- An encoder's hub is clamped to a motor shaft. This part keeps the encoder's body from turning, yet lets it follow the shaft.
- Fixed side: a flat face with two M2.5 threads at 21.6 mm radius, opposite each other. Inside 19.1 mm radius it is recessed 4 mm.
- Encoder side: two M2 threads at 12.5 mm radius, opposite each other, in pads 5 mm across and 0.8 mm high. Their angle to the fixed threads is free.
- A 7.8 mm shaft turns in the middle.
- The body must be adjustable by 5° each way about the axis, then locked.
- Motion to follow: about 0.05 mm sideways at every turn, up to 6000 rpm, and 0.2 mm lengthwise.
- Room: 49.5 mm across. Temperature about 110 °C.
- Quantity: 3,000 yearly.

Stiff in twist and soft in every other direction suggests thin arms loaded along their length. I cut the part flat from 0.3 mm hard 301 strip. A laser needs no tool at 3,000 a year, and without bends there is no angle to hold.

Four arms, 1 mm wide, lie on the sides of a 22 mm square. From each ear an arm runs to one end of a central link, and a second, square to it, runs on to a lug under the encoder. One pair bends for movement in one direction, the other pair for the direction across it, and all four bend for lengthwise movement. Torque only pulls or pushes them along their length. Inside corners at the arms' ends have 0.5 mm radii, since the arms flex at every turn. The four where the ears' stems meet the ears are sharp, but there the strip is 2.5 mm wide.

The link's 11 mm hole clears the shaft by 1.6 mm. The ears have curved slots, 2.7 mm wide, whose 10° of travel gives the adjustment. The lugs have plain 2.2 mm holes.

CAD program (build123d, mm):

```python
"""Encoder flexure."""

import math
from build123d import *

M25_CLEAR = 2.9
M2_CLEAR = 2.4
FLEXURE_T, ARM_W, ARM_SPAN, ARM_ROOT_R = 0.3, 1, 22, 0.5  # four arms on the sides of a square
LINK_W, LINK_D, LINK_BORE = 2.5, 18, 11  # the link across that square
EAR_RADIUS, EAR_W, EAR_SWING, LUG_RADIUS, LUG_W = 21.6, 5.4, 10, 12.5, 5
LUG_ALONG = math.sqrt(LUG_RADIUS**2 - (ARM_SPAN / 2) ** 2)  # from the middle of its side
LUG_ANGLE = math.degrees(math.asin(LUG_ALONG / LUG_RADIUS)) - 45


def polar(radius, angle):
    return radius * math.cos(math.radians(angle)), radius * math.sin(math.radians(angle))


LUG_SCREWS = [polar(LUG_RADIUS, LUG_ANGLE + turn) for turn in (0, 180)]


def sharp_corners(sketch):
    """The vertices at which an outline turns."""
    def turns(vertex):
        a, b = [e.tangent_at(Vector(vertex)) for e in sketch.edges() if e.distance_to(vertex) < 0.001]
        return a.cross(b).length > 0.1
    return [v for v in sketch.vertices() if turns(v)]


def flexure_outline():
    """From each slotted ear on the fixed side an arm runs to one end of the link, and from there a second, square to it, to a lug under the encoder.
    The arms bend to follow the shaft sideways and lengthwise, and take torque along their length."""
    half, corner = ARM_SPAN / 2, ARM_SPAN / math.sqrt(2)
    with BuildSketch() as outline:
        Circle(LINK_D / 2)
        Rectangle(LINK_W, 2 * (corner + ARM_W))
        Rectangle(ARM_SPAN + ARM_W, ARM_SPAN + ARM_W, rotation=45, mode=Mode.INTERSECT)
        for angle in (0, 180):
            with Locations(Rot(0, 0, angle + 45) * Pos(half, 0)):
                Rectangle(ARM_W, ARM_SPAN)
            with Locations(Rot(0, 0, angle - 45) * Pos(half, -half)):
                Rectangle(ARM_W, half + LUG_ALONG, align=(Align.CENTER, Align.MIN))
            with Locations(Rot(0, 0, angle) * Pos(corner - LINK_W / 2, 0)):
                Rectangle(EAR_RADIUS - corner, LINK_W, align=(Align.MIN, Align.CENTER))
        with Locations(*LUG_SCREWS):
            Circle(LUG_W / 2)
        fillet(sharp_corners(outline), ARM_ROOT_R)
        Circle(LINK_BORE / 2, mode=Mode.SUBTRACT)
        for angle in (0, 180):
            swing = Edge.make_circle(EAR_RADIUS, start_angle=angle - EAR_SWING / 2, end_angle=angle + EAR_SWING / 2)
            SlotArc(swing, EAR_W)
            SlotArc(swing, M25_CLEAR - 0.2, mode=Mode.SUBTRACT)
        with Locations(*LUG_SCREWS):
            Circle(M2_CLEAR / 2 - 0.1, mode=Mode.SUBTRACT)
    return outline.sketch


with BuildPart() as flexure:
    extrude(flexure_outline(), amount=FLEXURE_T)

result = flexure.part
```
